A short shaft carries motion from a belt to a bevel gear inside a robot's wrist, at up to 5,000 rpm and 1 N m. Distances count outward from the wrist centre.

- Bevel gear: 12 mm bore, 13.5 to 31.5, keyed.
- Ball bearings: 12 × 24 × 6, at 32 to 38 and 50 to 56, inner rings pressed on from the gear's end with a sleeve between.
- Lip seal: 15 × 24 × 7, at 57 to 64, with grease on the inner side.
- Belt pulley: 12 mm bore, 66 to 85, keyed, held endways by an M4 screw and washer. Its belt pulls with about 150 N at 79.

Both keys are 4 × 4 × 12 mm. We make 300 arms a year with one shaft in each.

The parts go on from both ends, so the thickest place lies in the middle. A 15 mm collar from 56 to 66 serves as the seal's track. Its inner end stops the outer bearing and its outer end stops the pulley. On either side the shaft is 12.01 mm, which gives the inner rings a light press.

C45 can be hardened, which the seal's lip needs at 5,000 rpm. The shaft is turned and its key seats milled. The track is then hardened and ground together with the bearing seats, so that they run true.

The belt's pull gives 150 × 23 / 170 = 20 MPa at the step beside the outer bearing, so the bores set the diameter. The key seats are 2.5 mm deep, centred at 23 and 76. The inner end stops at 14, and the outer end at 84.5, 0.5 mm inside the pulley, so that the washer clamps the pulley and not the shaft.

CAD program (build123d, mm):

```python
"""Cross shaft."""

import math
from typing import NamedTuple
from build123d import *

STOCK = 3  # on cast faces that are machined
K5 = 0.01  # comes on the shaft that holds a bearing's inner ring
LEAD = 0.6  # lead-in chamfer of seats and spigots
PITCH = {2: 0.4, 3: 0.5, 4: 0.7, 5: 0.8, 6: 1, 8: 1.25, 10: 1.5, 12: 1.75, 16: 2}  # ISO coarse threads
DRILL_POINT = 140
X = Vector(1, 0, 0)
Y = Vector(0, 1, 0)
CUT = Mode.SUBTRACT


def facing(normal, x=0.0, y=0.0, z=0.0):
    """The plane through (x, y, z) that looks along normal. Its own x is X, or Y where it looks along X."""
    return Plane((x, y, z), x_dir=Y if abs(normal.X) > 0.9 else X, z_dir=normal)


class Holes(NamedTuple):
    """Holes that go into a face. kind: drill, tap, ream, or seat (a bored fit with its lead-in)."""
    face: Plane
    spots: list
    d: float
    depth: float
    kind: str = "drill"
    through: bool = False
    sink: tuple = ()  # counterbore: diameter, depth
    fine: float = 0  # pitch of a fine thread

    @property
    def pitch(self):
        return self.fine or PITCH[self.d]

    @property
    def core(self):
        """The drill that goes first."""
        return round(self.d - self.pitch, 2) if self.kind == "tap" else self.d - 0.2 if self.kind == "ream" else self.d

    @property
    def drilled(self):
        """The depth of that drill's full diameter."""
        return self.depth + (0 if self.through else 2.5 * self.pitch if self.kind == "tap" else 1 if self.kind == "ream" else 0)

    def places(self, lift=0.0):
        """Where the screws or pins stand, lift above the face."""
        return [self.face.location * Pos(u, v, lift - (self.sink[1] if self.sink else 0)) for u, v in self.spots]


class Flat(NamedTuple):
    """A machined face: all that stands above it within width x length is taken off, to the given height."""
    face: Plane
    width: float
    length: float
    height: float = STOCK + 3
    radius: float = 0  # corners of a pocket; 0 where the cutter runs out


def half_section(profile, plane=Plane.XY):
    """The face to revolve about the plane's z, from (diameter, z) corners."""
    return Face(Wire.make_polygon([plane.from_local_coords((d / 2, 0, z)) for d, z in profile]))


def spin(profile, plane=Plane.XY, mode=Mode.ADD):
    revolve(half_section(profile, plane), Axis(plane.origin, plane.z_dir), mode=mode)


def broken(profile, size=LEAD):
    """A turned section, given anticlockwise, with its square outer corners chamfered."""
    out = []
    for a, b, c in zip(profile[-1:] + profile[:-1], profile, profile[1:] + profile[:1]):
        p, q = Vector((b[0] - a[0]) / 2, b[1] - a[1]), Vector((c[0] - b[0]) / 2, c[1] - b[1])
        if b[0] > 0 and p.normalized().cross(q.normalized()).Z > 0.99 and min(p.length, q.length) > 2.2 * size:
            p, q = p.normalized() * size, q.normalized() * size
            out += [(b[0] - 2 * p.X, b[1] - p.Y), (b[0] + 2 * q.X, b[1] + q.Y)]
        else:
            out.append(b)
    return out


def machine(*features):
    """Cuts flats, seats and holes into the part that is being built."""
    for f in features:
        if isinstance(f, Flat):
            extrude(slab(f.face, f.width, f.length, f.radius), amount=f.height, mode=CUT)
            continue
        over = STOCK if f.sink else 0
        mouth = [(f.d + 2 * LEAD, 0), (f.d, -LEAD)] if f.kind == "seat" else [(f.sink[0], over), (f.sink[0], -f.sink[1]), (f.d, -f.sink[1])] if f.sink else [(f.d, 0)]
        floor = [(f.d, -f.depth)]
        if f.through or f.kind == "seat":
            floor += [(0, -f.depth)]
        else:
            floor += [(f.core, -f.depth), (f.core, -f.drilled)] * (f.kind != "drill")
            floor += [(0, -f.drilled - f.core / 2 / math.tan(math.radians(DRILL_POINT / 2)))]
        tool = Solid.revolve(half_section([(0, over), *mouth, *floor]), 360, Axis.Z)
        add([tool.moved(f.face.location * Pos(u, v)) for u, v in f.spots], mode=CUT)


def slab(plane, width, length, radius=0.0, x=0.0, y=0.0):
    """A rectangle on the plane, with round corners if a radius is given."""
    with BuildSketch(plane) as sketch:
        with Locations((x, y)):
            RectangleRounded(width, length, radius) if radius else Rectangle(width, length)
    return sketch.sketch


DRIVEN_HUB = 7
DRIVEN_FACE = 12
DRIVEN_L = DRIVEN_HUB + DRIVEN_FACE
MITRE_BACK = 32
SHAFT_BEARING = (12, 24, 6)
SHAFT_BEARING_Z = (MITRE_BACK, 50)
SHAFT_PULLEY_Z = 66
SHAFT_D = SHAFT_BEARING[0] + K5
SHAFT_END = SHAFT_PULLEY_Z + DRIVEN_L - 0.5
CROSS_SHAFT = broken([(0, 14), (SHAFT_D, 14), (SHAFT_D, SHAFT_BEARING_Z[1] + 6), (15, SHAFT_BEARING_Z[1] + 6), (15, SHAFT_PULLEY_Z), (SHAFT_D, SHAFT_PULLEY_Z), (SHAFT_D, SHAFT_END), (0, SHAFT_END)], 0.5)
SHAFT_KEY, SHAFT_KEY_Z, KEY_SEAT = (4, 4, 12), (23, SHAFT_PULLEY_Z + 10), 2.5  # DIN 6885 A
SHAFT_TAP = Holes(Plane.XY.offset(SHAFT_END), [(0, 0)], 4, 10, "tap")

with BuildPart() as shaft:
    spin(CROSS_SHAFT)
    with BuildSketch(facing(X, 6 - KEY_SEAT)):
        with Locations([(0, z) for z in SHAFT_KEY_Z]):
            SlotOverall(SHAFT_KEY[2], SHAFT_KEY[0], rotation=90)
    extrude(amount=KEY_SEAT + K5, mode=CUT)
    machine(SHAFT_TAP)

result = shaft.part
```
